The power board of a walking robot needs a carrier at the back of the equipment bay. The board is 260 × 130 mm, weighs under 2 kg with its parts, and stands upright with its components facing forward.

Two sheet walls flank the bay, with inner faces 358 mm apart. At the board's height they end 215 mm behind the hip line. Service hatches in the floor reach back to 181 mm, and the space above them must stay free for hands and motors. The hood's rear wall is about 295 mm behind the hip line.

Landings shake the robot at up to 2 g. The carrier must come out with the board on it, by screws reached from outside the walls. Two a year.

The board has to stand behind the walls' ends to leave the hatches free, so the tray needs ears that reach forward to them. I put its back 256 mm behind the hip line. The walls end 41 mm ahead of that, and the ears are 63 mm long with their fixings at 53.

It is 1.5 mm 5052, cut by laser and folded. The tray spans the full 358 mm and is 144 mm high. Lips of 10 mm along top and bottom stiffen it against the 40 N that 2 kg makes at 2 g.

Each ear is 56 mm wide and has two holes for M4 clinch nuts, so the screws go in from outside the walls and nobody holds a nut. Ten holes take pressed standoffs for the board. Four windows, 96 mm high, leave strips of sheet where the standoffs sit.

The part in CadQuery (millimetres):

```python
"""Board tray. Spans the bulkheads and carries the power board; drawn lying on its back.
The back is z = 0 and stands TRAY_Y behind the hip line; z runs forward and y runs down, so the row of five holes is the lower one."""

import cadquery as cq

DEEP_R = 10.5
CLINCH = {4: (5.4, 7.9, 2), 5: (6.4, 8.7, 2)}
BULKHEAD_X = 181
BULKHEAD_T = 2
STANDOFF_D = 4.2
TRAY_Y = 256
TRAY_H, TRAY_T, TRAY_LIP, TRAY_EAR, TRAY_SCREWS = 144, 1.5, 10, (56, 63), [(203, -18), (203, 18)]
TRAY_WINDOWS, TRAY_WINDOW_H = [(6, 114), (136, 162)], 96
POWER_BOARD_HOLES = [(x, y) for y, row in {59: (-124, -55, 0, 55, 124), 0: (124,), -59: (-124, -28, 28, 124)}.items() for x in row]  # near fuses and relays


def channel(plane, half_width, height, t, length):
    """A sheet with a flange folded up from each of two opposite edges; the inside radius is t."""
    return (
        cq.Workplane(plane)
        .moveTo(-half_width, height)
        .lineTo(-half_width, 2 * t)
        .tangentArcPoint((2 * t, -2 * t))
        .lineTo(half_width - 2 * t, 0)
        .tangentArcPoint((2 * t, 2 * t))
        .lineTo(half_width, height)
        .lineTo(half_width - t, height)
        .lineTo(half_width - t, 2 * t)
        .tangentArcPoint((-t, -t))
        .lineTo(2 * t - half_width, t)
        .tangentArcPoint((-t, t))
        .lineTo(t - half_width, height)
        .close()
        .extrude(length / 2, both=True)
    )


t = TRAY_T
x = BULKHEAD_X - BULKHEAD_T - 2 * t

# the back with its lips, then the strip with its ears
tray = channel("YZ", TRAY_H / 2, TRAY_LIP, t, 2 * (x - t))
tray = tray.union(channel("XZ", x + 2 * t, TRAY_EAR[1], t, TRAY_EAR[0]))

for way in (1, -1):
    for near, far in TRAY_WINDOWS:
        window = (
            cq.Workplane("XY")
            .center(way * (near + far) / 2, 0)
            .rect(far - near, TRAY_WINDOW_H)
            .extrude(t)
            .edges("|Z")
            .fillet(DEEP_R)
        )
        tray = tray.cut(window)

tray = tray.cut(cq.Workplane("XY").pushPoints(POWER_BOARD_HOLES).circle(STANDOFF_D / 2).extrude(t))
tray = tray.cut(
    cq.Workplane("YZ")
    .pushPoints([(v, TRAY_Y - u) for u, v in TRAY_SCREWS])
    .circle(CLINCH[4][0] / 2)
    .extrude(BULKHEAD_X, both=True)
)

result = tray
```
